Behind a small door in a cleaning robot's side are the battery switch, the brake release and the charging socket; this part is the door leaf. The opening in the 2 mm steel panel is 163 mm wide and 101 high, with 9 mm corners. Measured from the middle of its lower edge, a hinge pin lies 3 up, in the panel's outer face, with knuckles 5.2 across. The hinge's 120 mm leaf is welded behind the door, from 3 to 16 mm above the pin. A push-in slide latch, 36 wide and 54 high with a flange glued behind, sits 68 up. The door should close flush, and opens downward by 178° until it hangs against the panel. It is worked by hand and splashed in cleaning. 200 a year are needed.

To close flush and match the panel's coating, the door is the same 2 mm sheet steel, laser cut and powder coated after the hinge is welded on. It needs no folds: the hinge leaf stiffens the lower edge and the latch's flange the middle.

It is 161 by 94 mm. That leaves 1 mm at the sides and top, and 8 mm corner radii keep the gap even round the upper corners. The lower edge starts 3 mm above the pin, just outside the knuckles' 2.6 mm radius, so the door turns down without touching them.

The latch's window is 36.4 by 54.4 mm, 0.2 of play all round. Above it a strip of 4.8 mm remains, short enough for the latch's slider to reach behind the panel's edge. Between hinge leaf and latch 22 mm stay free for the weld.

The model, in OpenSCAD:

```openscad
// Flap, seen from outside, with its back on z = 0. Heights (Z in the names) run along y.
// x and y count from the robot's own origin: the middle of the opening's lower edge is at (627.5, 534).

$fn = 96;

PANEL_T = 2;
FLAP_X = [547, 708];
FLAP_Z = [540, 634];
LATCH_W = 36;
LATCH_H = 54;
LATCH_Z = 602;

eps = 0.01;

module window(x0, y0, x1, y1, radius) {
    translate([x0 + radius, y0 + radius])
        offset(r = radius)
            square([x1 - x0 - 2 * radius, y1 - y0 - 2 * radius]);
}

difference() {
    linear_extrude(PANEL_T)
        window(FLAP_X[0], FLAP_Z[0], FLAP_X[1], FLAP_Z[1], 8);

    translate([(FLAP_X[0] + FLAP_X[1]) / 2, LATCH_Z, -eps])
        linear_extrude(PANEL_T + 2 * eps)
            window(-(LATCH_W + 0.4) / 2, -(LATCH_H + 0.4) / 2,
                   (LATCH_W + 0.4) / 2, (LATCH_H + 0.4) / 2, 2);
}
```
